A sheet hood covers the leads on the vehicle's roof. Its upright front wall needs a fixing near each end, and this is that fixing.

Take the datum on the roof's surface, directly under the inner face of the hood's front wall. An M4 screw comes in level through that wall, 13 mm above the roof. Once the hood is on, nobody can reach behind it, so the thread must stay put by itself. The roof is 2 mm aluminium sheet and is painted after this part is on it. Inside the hood there are 66 mm of height.

Someone will sooner or later pull at the hood: count on 100 N forward at each screw. Rain gets under the hood. 40 a year, two to a vehicle.

Because the thread can't be reached later, it has to be part of the bracket. A 5.4 mm hole takes a pressed-in M4 nut, 13 mm above the roof.

The rest is one fold. The foot lies on the roof and the upright leg lies against the hood's wall, each 24 mm, in a strip 24 mm wide. The same 5052 sheet as the roof, 2 mm thick, can be welded to it and painted together with it, so it needs no screw hole in the roof that rain could enter.

The nut's body comes down to 9 mm above the roof, and the bend ends at 4 mm, so the nut is pressed into flat metal.

A pull of 100 N acts about 12 mm above the foot's middle. Bending at the fold is 100 × 12 / 16 = 75 MPa. The sheet yields at about 190, and typically at 90 where welding has softened it.

CAD program (build123d, mm):

```python
"""Hat bracket. Welded on the brim; the hat's front is screwed to it."""

import math
from build123d import *

def sin(a):
    return math.sin(math.radians(a))


def cos(a):
    return math.cos(math.radians(a))


def pair(x, y):
    """A place and its mirror image across the middle."""
    return [(x, y), (-x, y)]


CLINCH = {4: (5.4, 7.9, 2)}  # self-clinching nut: hole, body, height
SHEET = 2
BRIM_TOP = 1234
HAT_SCREWS, HAT_BRACKET = pair(157, 1247), 24


def block(x0, x1, y0, y1, z0, z1, mode=Mode.ADD):
    with Locations(((x0 + x1) / 2, (y0 + y1) / 2, (z0 + z1) / 2)):
        Box(abs(x1 - x0), abs(y1 - y0), abs(z1 - z0), mode=mode)


def facing(point, normal, across=None):
    """A place whose z axis is the normal."""
    return Location(Plane(origin=point, x_dir=across, z_dir=normal))


def drill(d, depth, places, above=0.0):
    """Holes that go into the face under each place."""
    with Locations(*[at * Pos(0, 0, above) for at in places]):
        Cylinder(d / 2, depth + above, align=(Align.CENTER, Align.CENTER, Align.MAX), mode=Mode.SUBTRACT)


def flange(t, start, end, *legs):
    """Folds a sheet that lies on z = 0 to t upward, at a radius of t, from its edge start-end (metal on the left). Legs: (angle, flat length); a negative angle folds back."""
    along = Vector(end) - Vector(start)
    with BuildSketch(Plane((*start, 0), Vector(along.Y, -along.X).normalized(), -along.normalized())) as section:
        point, heading = Vector(0, 0), 0
        for angle, flat in legs:
            radii = (2 * t, t) if angle > 0 else (-t, -2 * t)
            centre = point + Vector(-sin(heading), cos(heading)) * radii[0]
            rim = [[centre + Vector(sin(a), -cos(a)) * r for a in (heading, heading + angle / 2, heading + angle)] for r in radii]
            heading += angle
            run = Vector(cos(heading), sin(heading)) * flat
            with BuildLine():
                ThreePointArc(*rim[0])
                Polyline(rim[0][2], rim[0][2] + run, rim[1][2] + run, rim[1][2])
                ThreePointArc(*rim[1][::-1])
                Line(rim[1][0], rim[0][0])
            make_face()
            point = rim[0][2] + run
    extrude(section.sketch, along.length, dir=along.normalized())


def tray(t, x0, x1, y0, y1, height, sides="SENW", gap=1):
    """A sheet with square flanges up on the named sides; the sizes are outside sizes."""
    x0, x1, y0, y1 = x0 + 2 * t * ("W" in sides), x1 - 2 * t * ("E" in sides), y0 + 2 * t * ("S" in sides), y1 - 2 * t * ("N" in sides)
    block(x0, x1, y0, y1, 0, t)
    s, e, n, w = (gap * (side in sides) for side in "SENW")
    edges = {"S": ((x0 + w, y0), (x1 - e, y0)), "E": ((x1, y0 + s), (x1, y1 - n)), "N": ((x1 - e, y1), (x0 + w, y1)), "W": ((x0, y1 - n), (x0, y0 + s))}
    for side in sides:
        flange(t, *edges[side], (90, height - 2 * t))


with BuildPart() as bracket:
    tray(SHEET, -HAT_BRACKET / 2, HAT_BRACKET / 2, 0, HAT_BRACKET, HAT_BRACKET, "S")
    drill(CLINCH[4][0], SHEET, [facing((0, 0, HAT_SCREWS[0][1] - BRIM_TOP), (0, -1, 0))])

result = bracket.part
```
